The motor that turns a robot's tool drives a 72-tooth wheel, 63.0 mm away, through a 3GT belt 15 mm wide and 276 mm long. Its small pulley is to be designed: it fits an 11 mm shaft with a 4 mm key, bears on a shoulder, and is held by a 15 mm washer and an M4 screw in the shaft's end, 26 mm from the shoulder. The belt's middle runs 11.75 mm from the shoulder, between two loose flanges of 17 mm bore, 25 mm outside and 1.5 mm thick, and pulls 178 N at the peak; the motor's bearing allows 245 N. Quantity: 1,000 a year.

At 63.0 mm between axes, this belt closes round 22 teeth. The wheel is so close and so large that the belt wraps only about 135° of the pinion, which puts 8 teeth in mesh.

The danger is the wall over the keyway. The tooth roots lie at a radius of 8.95 mm and the keyway's corners at 7.6 mm, so about 1.4 mm is left under the teeth, and 1 mm under the flanges' 17.06 mm seat. The keyway can't go deeper.

That seat runs the whole length, below the roots, so both flanges press on from the ends. They leave 16.5 mm for the 15 mm belt, from 3.5 to 20 mm. The pinion is 26.5 mm long, 0.5 mm past the shaft, so that the washer clamps it.

Grooved aluminium bar gives the teeth; sawing, turning and broaching do the rest.

CAD program (CadQuery, mm):

```python
"""Pinion."""

import math
import cadquery as cq

LEAD_IN, EDGE = 0.5, 0.3  # chamfers
SHAFT, SHAFT_L, KEY = 11, 30, 4  # the thin shaft leaves a wall under the pinion's teeth
SHAFT_SHOULDER = 4
KEY_DEPTH = {3: (1.8, 1.4), 4: (2.5, 1.8), 5: (3, 2.3)}  # DIN 6885: in the shaft, in the hub
HUB_OVER = 0.5  # a hub stands past its shaft, so that the washer clamps it
PITCH, PITCH_LINE, DEPTH, GROOVE_R, TIP_R = 3, 0.38, 1.17, 0.85, 0.3  # 3GT
TEETH, BELT_WIDTH = 22, 15  # 178 N of 300, on 8 teeth; it loads the motor's shaft with 180 N, of 245 allowed
PULLEY_FLANGE_T = 1.5
FLANGE_SEAT, FLANGE_PRESS = 17, 0.06
BELT_PLAY = 1.5
PINION_LEAD = 2


def polar(radius, angle):
    return radius * math.cos(math.radians(angle)), radius * math.sin(math.radians(angle))


PINION_L = SHAFT_L - SHAFT_SHOULDER + HUB_OVER


def keyway(bore, key, z0, z1):
    """DIN 6885 keyway in a hub, toward +x."""
    return cq.Workplane("XY", origin=(0, 0, z0)).box(
        bore / 2 + KEY_DEPTH[key][1], key, z1 - z0, centered=(False, True, False)
    )


def toothing(teeth, z0, z1):
    """A pulley bar: round-bottomed grooves between rounded lands."""
    tip = teeth * PITCH / (2 * math.pi) - PITCH_LINE
    hollow, crest = tip - DEPTH + GROOVE_R, tip - TIP_R
    angle = math.degrees(math.acos((hollow**2 + crest**2 - (GROOVE_R + TIP_R) ** 2) / (2 * hollow * crest)))
    centre, land = cq.Vector(*polar(crest, angle)), cq.Vector(*polar(tip, angle))
    flank = centre + (cq.Vector(hollow, 0) - centre).normalized() * TIP_R
    shoulder = centre + (flank + land - centre * 2).normalized() * TIP_R

    def turn(p, k):
        return polar(math.hypot(p.x, p.y), math.degrees(math.atan2(p.y, p.x)) + k * 360 / teeth)

    def other(p):
        return cq.Vector(p.x, -p.y)

    arcs = [
        (other(shoulder), other(flank)),
        (cq.Vector(tip - DEPTH, 0), flank),
        (shoulder, land),
        (cq.Vector(*polar(tip, 180 / teeth)), cq.Vector(*polar(tip, 360 / teeth - angle))),
    ]
    outline = cq.Workplane("XY", origin=(0, 0, z0)).moveTo(land.x, -land.y)
    for k in range(teeth):
        for middle, end in arcs:
            outline = outline.threePointArc(turn(middle, k), turn(end, k))
    return outline.close().extrude(z1 - z0)


first = PINION_LEAD + PULLEY_FLANGE_T
last = first + BELT_WIDTH + BELT_PLAY

result = (
    cq.Workplane("XY")
    .circle((FLANGE_SEAT + FLANGE_PRESS) / 2)
    .extrude(PINION_L)
    .faces("<Z or >Z")
    .edges()
    .chamfer(EDGE)
    .union(toothing(TEETH, first, last))
    .cut(cq.Workplane("XY").circle(SHAFT / 2).extrude(PINION_L))
    .faces("<Z")
    .edges(cq.selectors.RadiusNthSelector(0))
    .chamfer(LEAD_IN)
    .cut(keyway(SHAFT, KEY, 0, PINION_L))
)
```
